The hollow cast foot of a robot arm is open underneath, and its wiring needs a lid against dust and splashes.
- The foot has a round recess, Ø194.6 and 2.2 deep from its sole, for the lid to lie in.
- Six M3 threads stand in the recess's floor on Ø185, every 60°.
- Inside Ø176 the foot is cut 1.35 deeper than that floor. A foam ring, 2 thick, lies there and must be pressed down to 1.35; the opening behind it is Ø168.
- The sole stands on a flat plate, so neither lid nor screws may reach it.
- The lid carries no load but the foam's push. It comes off only for work on the cable socket.
- Yearly need: 500.

A flat disc is enough, since the foot's recess already holds the foam's gap. I laser cut it from 1.5 mm galvanised steel. That is stiff enough to press the foam between screws 92.5 mm apart, and the zinc protects the faces.

Lying in the 2.2 recess, it stays 0.7 above the sole. Ordinary screw heads would use that up, so the six holes are countersunk to Ø5.8 for small-headed M3 screws. The cone is 1.2 deep and leaves 0.3 of straight hole under it. The Ø194 edge has 0.3 of play all round, so the holes can find their threads.

CAD program (build123d, mm):

```python
"""Base cover. z = 0 is its outer face, 0.7 above the foot's sole; z points up into the foot."""

import math
from functools import cache
from build123d import *

class Sizes:
    def __init__(self, **sizes):
        self.__dict__.update(sizes)


CLEARANCE = {2: 2.4, 2.5: 2.9, 3: 3.4, 4: 4.5, 5: 5.5, 6: 6.6}
SUNK_HEAD = {3: 5.6, 4: 7.5, 5: 11.2}  # DIN 965 for M3 and M4, whose heads are small; else ISO 10642
HEAD_SINK = 0.1
BASE_COVER = Sizes(r=97, t=1.5, seat=2.2, rebate=88, circle=92.5, screw=(3, 8), count=6)  # on a foam ring, sunk so deep that the highest DIN 965 head clears the stand
UP = (Align.CENTER, Align.CENTER, Align.MIN)
FLIP = Rot(180, 0, 0)


def evenly(count, start=0):
    return [start + 360 * k / count for k in range(count)]


def on_circle(radius, z, angles):
    return [Rot(0, 0, a) * Pos(radius, 0, z) for a in angles]


def chamfered(points):
    """Corners (r, z); a third number breaks that corner."""
    out = []
    for k, (r, z, *size) in enumerate(points):
        if not size:
            out.append((r, z))
            continue
        for other in (points[k - 1], points[(k + 1) % len(points)]):
            f = size[0] / math.dist((r, z), other[:2])
            out.append((r + f * (other[0] - r), z + f * (other[1] - z)))
    return out


def section(points):
    with BuildSketch(Plane.XZ) as sketch:
        Polygon(*chamfered(points), align=None)
    return sketch.sketch


def revolved(sketch):
    with BuildPart() as body:
        revolve(sketch, Axis.Z)
    return body.part


def countersink_d(d):
    return SUNK_HEAD[d] + 2 * HEAD_SINK


def countersink(places, d, through):
    hole, cone, run_out = CLEARANCE[d] / 2, countersink_d(d) / 2, 0.6  # the cutter runs on past the face by run_out
    cutter = revolved(section([(0, run_out), (cone + run_out, run_out), (hole, hole - cone), (hole, -through), (0, -through)]))
    with Locations(*places):
        add(cutter, mode=Mode.SUBTRACT)


def cover_screws(z):
    return [place * FLIP for place in on_circle(BASE_COVER.circle, z, evenly(BASE_COVER.count))]


@cache
def make_base_cover():
    with BuildPart() as cover:
        Cylinder(BASE_COVER.r, BASE_COVER.t, align=UP)
        countersink(cover_screws(0), BASE_COVER.screw[0], BASE_COVER.t + 1)
    return cover.part


result = make_base_cover()
```
